A slide passes over a steel bridge, and its switches must see flags that are fixed to the bridge. This piece holds one flag at the right height.

- Heights are from the bridge's flat top. The switch's sensing face passes at 32 mm and should clear the flag by 2 mm. The switch is 12 mm across and runs 20 mm to one side of the screws, so it misses their button heads, which stand 2.75 mm above the flag.
- The flag is a plate 100 × 40 mm, 5 mm thick. Two M5 × 12 screws, 30 mm apart along the bridge, hold it through a slot 5.5 mm wide, so that it can be shifted 15 mm each way. The slot lies 10 mm off the flag's middle line, and the wider side reaches under the switch.
- Between the rail pads, a strip 60 mm wide is free.
- No load beyond the clamping of the screws.
- 72 a year.

The height is a sum: 32 − 2 − 5 = 25 mm. A small block sawn from S235 flat bar gives it, and welds to the bridge.

The block is 50 mm long, which leaves 10 mm beyond each screw. At 20 mm wide, it supports the flag for about 7 mm on both sides of the slot, so the flag clamps flat wherever it is set. It also sits well inside the 60 mm strip.

The screws pass the 5 mm flag and enter 7 mm. The M5 holes are blind, 10 mm deep, and are tapped before welding. Adjustment stays in the flag's slot, so the block needs no accurate place along the bridge.

CAD program (CadQuery, mm):

```python
"""Dog seat."""

import cadquery as cq

Y_DOG_SCREWS = (-15, 15)
DOG_SEAT = (50, 20, 25)

length, width, thick = DOG_SEAT
d, depth = 5, 10

result = (
    cq.Workplane("XY")
    .box(length, width, thick, centered=(True, True, False))
    .faces(">Z")
    .workplane()
    .pushPoints([(y, 0) for y in Y_DOG_SCREWS])
    .hole(d, depth)
)
```
